Each drive wheel of a floor robot gets its torque from a plastic gear on the far side of two bearings. This shaft joins them. Distances run along it from the seat in the gear's outer counterbore.

- Gear: counterbore 8.2 mm wide and 1.2 mm deep outside the datum; bore 4.88 mm from 0 to 3.8.
- Bronze bushes: 5 mm bore, from 4.1 to 9.1 and from 15.3 to 20.3.
- Plastic wheel hub: bore 4.4 mm from 20.5 to 30.8; the shaft may not stand out of it.
- Torque: 0.5 N m at peak, in both directions.
- Wheel load: 12 N at 22.8. Tooth load on the gear: up to 30 N at 1.3.
- Fitting order: into the gear, through both bushes, then the wheel is pushed on.
- Dusty, sometimes damp floors.
- 120,000 a year.

At 120,000 a year I head the shaft from C10C wire; turning it from 8 mm bar would cut most of the metal away. It gets 5 µm of zinc against damp.

The 8 x 1.2 mm head fills the gear's counterbore and sets the depth. The shank is 4.96 mm for the bushes. Knurls under the head and at the wheel end carry the torque into the two plastic hubs.

The wheel end must pass the gear and both bushes first, so its last 9.3 mm are drawn down to 4.46 mm and the knurl touches neither. That is also the weakest section in torsion: 16 x 500 / (π x 4.46³) = 29 MPa, which is low for this steel. Bending is highest at the outer bush: 30 N x 5.3 mm = 159 N mm, about 13 MPa.

The shaft is 29.8 mm long under the head and ends 1 mm inside the wheel's face.

The part in OpenSCAD (millimetres):

```openscad
// Axle. The head's bearing face is z = 0, and the brief's distances run from there toward -z.
// The knurls are not drawn: 3.5 mm long and 5.2 mm over the crests under the head, 8 mm long and 4.7 mm on the thinner end.

$fn = 96;

AXLE_D = 5;
AXLE_L = 29.8;
AXLE_HEAD = [8, 1.2];
AXLE_SEAT = [4.5, 9.3];  // for the wheel; its knurl passes gear and bushes untouched

module axle_profile() {
    r = (AXLE_D - 0.04) / 2;
    head = AXLE_HEAD[0] / 2;
    high = AXLE_HEAD[1];
    end = (AXLE_SEAT[0] - 0.04) / 2;
    step = AXLE_SEAT[1] - AXLE_L;
    polygon([
        [0, -AXLE_L],
        [end - 0.4, -AXLE_L],
        [end, 0.7 - AXLE_L],
        [end, step],
        [r, step + 0.6],
        [r, 0],
        [head, 0],
        [head, high - 0.3],
        [head - 0.3, high],
        [0, high]
    ]);
}

module axle() {
    rotate_extrude() axle_profile();
}

axle();
```
